Above the left door of a driverless carrier, a fixed panel closes the side and the top edge, up to 320 mm above the floor; x runs from the vehicle's middle, and depths from the outer face. It lies on a rail with M4 threads 20 mm deep at x = ±150 and ±440, whose flat nut heads stand at 318.5 mm, and the lifting platform's skirt moves past 34 mm deep and needs 4 mm of air. The seam with the door is at 215 mm up to x = -204 and rises in an S of 170 mm radius to 292 mm at x = 34; the door's latch catches behind the panel at x = 136, up to 297 mm, and a sounder 78 mm square sits flush at x = 390, centred 271 mm up. End covers start at x = ±489.5, and one panel goes on each of 200 vehicles a year.

One fold along the top turns 1.5 mm DC01 into an angle: an upright face and a level flange that lies on the rail's nut heads. The flange is 30 mm deep, which leaves exactly the 4 mm that the moving skirt needs. It has four 5 mm holes for the M4 screws, reached from above.

The lower edge is cut by laser 0.75 mm above the seam, so door and panel share a 1.5 mm gap. Over the rear half the face is only 27 mm high. The latch still reaches more than 4 mm behind it, and the fold just above keeps that strip stiff.

The sounder stands across the seam, so the panel has a notch 79 mm wide that is open below. It leaves 9.5 mm under the top, enough to keep the fold whole.

The part in CadQuery (millimetres):

```python
"""Left upper panel."""

import cadquery as cq

HALF_LENGTH = 675
HALF_WIDTH = 350
BODY_TOP = 320
SIDE_END = 488  # the flat sides end here
SKIN = 1.5  # doors, panels, skirt and top covers
GAP = 1.5  # between covers
RAIL_Y = 330
DECK_W = 632
SKIRT_GAP = 4
SEAM_LOW, SEAM_HIGH, SEAM_RISE, SEAM_R = 215, 292, (-165, -5), 170
PANEL_FLANGE = HALF_WIDTH - DECK_W / 2 - SKIRT_GAP
PANEL_SCREW_X = (-440, -150, 150, 440)
SOUNDER_AT = (390, 271)
SOUNDER_SIZE = 78


def nearest(x, y, z):
    return cq.selectors.NearestToPointSelector((x, y, z))


def seam(shift):
    """All that lies below the seam, moved up by shift, as thick as the skin."""
    return (
        cq.Workplane("XZ")
        .polyline([
            (-HALF_LENGTH, 0),
            (HALF_LENGTH, 0),
            (HALF_LENGTH, SEAM_HIGH),
            (SEAM_RISE[1], SEAM_HIGH),
            (SEAM_RISE[0], SEAM_LOW),
            (-HALF_LENGTH, SEAM_LOW),
        ])
        .close()
        .offset2D(shift, "intersection")
        .extrude(-SKIN)
        .edges("|Y").edges(nearest(SEAM_RISE[1], SKIN / 2, SEAM_HIGH)).fillet(SEAM_R + shift)
        .edges("|Y").edges(nearest(SEAM_RISE[0], SKIN / 2, SEAM_LOW)).fillet(SEAM_R - shift)
    )


def cut_out(spot, size, radius=3):
    return (
        cq.Workplane("XZ", origin=(spot[0], 0, spot[1]))
        .rect(size + 1, size + 1)
        .extrude(-SKIN)
        .edges("|Y").fillet(radius)
    )


def upper_panel():
    sheet = (
        cq.Workplane("YZ")
        .polyline([
            (PANEL_FLANGE, BODY_TOP),
            (0, BODY_TOP),
            (0, SEAM_LOW - GAP),
            (SKIN, SEAM_LOW - GAP),
            (SKIN, BODY_TOP - SKIN),
            (PANEL_FLANGE, BODY_TOP - SKIN),
        ])
        .close()
        .extrude(SIDE_END, both=True)
        .edges("|X").edges(nearest(0, 0, BODY_TOP)).fillet(2 * SKIN)
        .edges("|X").edges(nearest(0, SKIN, BODY_TOP - SKIN)).fillet(SKIN)
    )
    screws = (
        cq.Workplane("XY", origin=(0, 0, BODY_TOP))
        .pushPoints([(x, HALF_WIDTH - RAIL_Y) for x in PANEL_SCREW_X])
        .circle(5 / 2)
        .extrude(-SKIN)
    )
    return sheet.cut(seam(GAP / 2)).cut(screws)


result = upper_panel().cut(cut_out(SOUNDER_AT, SOUNDER_SIZE))
```
